Two of these blades form a propeller of 1,270 mm diameter that turns clockwise, seen from above, on a spraying drone. Each pivots on a 10 mm sleeve 48 mm from the shaft, in a pressed-in bronze bush 14 mm across and 10 mm long. It is held between two 32 mm PTFE washers 10 mm apart, and folds 120 degrees either way by hand. Loaded hover is at about 1,770 rpm; full power is at 2,600 rpm with 160 N of lift a blade. It meets rain, dust and spray, and must be cheap to replace. 80,000 of this hand are needed a year.

The volume and the price call for moulding, in nylon with 30% glass. This is softer than carbon-filled nylon, so thickness has to supply the stiffness against twist: the blade keeps 6.4 to 6.7 mm between 75 and 400 mm from its pivot, then thins to 1.8 mm at the tip. The chord is widest, 68 mm, at 170 mm, and pitch falls from 19 degrees to 8.

At about 190 g, with its mass centred 0.29 m from the shaft, the blade pulls with 0.19 x 0.29 x 272² = 4.1 kN at full power. The eye is 38 mm across. Beside the bush it keeps about 160 mm² after coring, so it sees 25 MPa.

The blade rises 28 mm toward its tip, so the pull bends it down against part of the lift. Small pockets in the eye and three flutes under the shank core the thick places, which would otherwise sink and hold voids. The root's fatigue life in moist nylon remains to be tested.

The model, in FreeCAD:

```python
"""Blade CW."""

import math
import FreeCAD as App
import Part
from FreeCAD import Vector

PROP_R = 635
PIVOT_X = 48
EYE_D = 38
EYE_H = 10
BLADE_LAND = 0.8
EYE_BORE = 14
FLUTES, FLUTE_END = [(15.5, -7.5, -0.3), (18, 0, 1), (15.5, 7.5, 1.2)], 70  # core the shank from below: start, y, roof
BLADE = [(6, 15, -15, 0, 9.4, 0), (24, 15.5, -15.5, 0, 9.4, 0), (44, 17, -18, 3, 8.6, 0), (75, 22, -29, 13, 6.4, 1), (115, 26, -39, 19, 6.7, 2),
         (170, 27, -41, 17, 6.7, 4), (240, 25, -38, 15, 6.7, 7), (320, 22, -33, 13, 6.6, 11), (400, 18, -28, 11, 6.4, 15),
         (470, 15, -23, 10, 5.6, 19), (525, 12, -20, 9, 4.2, 23), (565, 8, -17, 8, 2.8, 26), (PROP_R - PIVOT_X, 1, -15, 8, 1.8, 28)]
UP = Vector(0, 0, 1)


def slope(angle):
    return math.tan(math.radians(angle))


def polar(r, angle, about=(0, 0), z=0):
    return Vector(about[0] + r * math.cos(math.radians(angle)), about[1] + r * math.sin(math.radians(angle)), z)


def ring_of(r, count=4, first=45, z=0):
    return [polar(r, first + 360 * k / count, z=z) for k in range(count)]


def oblong(w, h, r, at, z):
    """A wire round a rectangle with rounded corners."""
    corners, edges = [], []
    for k, (i, j) in enumerate(((1, -1), (1, 1), (-1, 1), (-1, -1))):
        centre = (at[0] + i * (w / 2 - r), at[1] + j * (h / 2 - r))
        corners.append([polar(r, 90 * k + turn, centre, z) for turn in (-90, -45, 0)])
    for here, there in zip(corners, corners[1:] + corners[:1]):
        edges.append(Part.Arc(*here).toShape())
        edges.append(Part.LineSegment(here[-1], there[0]).toShape())
    return Part.Wire(edges)


def drafted(w, h, r, at, z0, z1, angle):
    """An extrusion that narrows from z0 to z1."""
    by = abs(z1 - z0) * slope(angle)
    return Part.makeLoft([oblong(w, h, r, at, z0), oblong(w - 2 * by, h - 2 * by, r - by, at, z1)], True, True)


def blade_rows():
    """Two sections between each pair of stations, so that the blade flows through them."""
    between = [[a + (b - a) * share for a, b in zip(*both)] for both in zip(BLADE, BLADE[1:]) for share in (0.25, 0.75)]
    return [BLADE[0], *between[1:-1], BLADE[-1]]


def blade_lines(row, shares):
    """At shares of the chord from the leading edge: the point on the camber line, and half the thickness there."""
    x, lead, trail, pitch, thick, rise = row
    foil, lines = min(pitch / 13, 1) if x < BLADE[4][0] else 1, []  # the oval shank turns into an aerofoil
    for s in shares:
        y, oval = lead + (trail - lead) * s, 2 * math.sqrt(s * (1 - s))
        form = oval + foil * (2.6 * math.sqrt(s) * (1 - s) - oval)
        lines.append((Vector(x, y, rise + y * slope(pitch) + foil * 0.16 * (lead - trail) * s * (1 - s)), (BLADE_LAND + (thick - BLADE_LAND) * form) / 2))
    return lines


CHORD_SHARES = [0, 0.04, 0.12, 0.25, 0.42, 0.6, 0.78, 0.92, 1]


def spline(points):
    curve = Part.BSplineCurve()
    curve.interpolate(Points=points, Parameters=[float(k) for k in range(len(points))])
    return curve.toShape()


def blade_section(row):
    back, face = ([p + Vector(0, 0, side * half) for p, half in blade_lines(row, CHORD_SHARES)] for side in (1, -1))
    return Part.Wire([spline(back), Part.LineSegment(back[-1], face[-1]).toShape(),
                      spline(face[::-1]), Part.LineSegment(face[0], back[0]).toShape()])


def blade_flutes():
    return [drafted(FLUTE_END - x, 3.6, 1.5, ((x + FLUTE_END) / 2, y), -EYE_H, roof, 2) for x, y, roof in FLUTES]


def make_blade_ccw():
    r, half = EYE_D / 2, EYE_H / 2
    blade = Part.makeLoft([blade_section(row) for row in blade_rows()], True, False, False, 8)
    profile = [(0, -half), (r - 0.1, -half), (r, 0), (r - 0.1, half), (0, half), (0, -half)]
    eye = Part.Face(Part.makePolygon([Vector(-x, 0, z) for x, z in profile])).revolve(Vector(0, 0, 0), UP, 360)
    blade = blade.fuse(eye)
    blade = blade.cut(Part.makeCylinder(EYE_BORE / 2, EYE_H, Vector(0, 0, -half)))
    depth = half * 0.7
    for z in (half, -half):  # the eye is cored from both sides
        blade = blade.cut([Part.makeCone(2.8, 2.8 - depth * slope(2), depth, p, Vector(0, 0, -z)) for p in ring_of(13, 10, 18, z)])
    return blade.cut(blade_flutes())


result = make_blade_ccw().mirror(Vector(0, 0, 0), Vector(0, 1, 0))
Part.show(result)
```
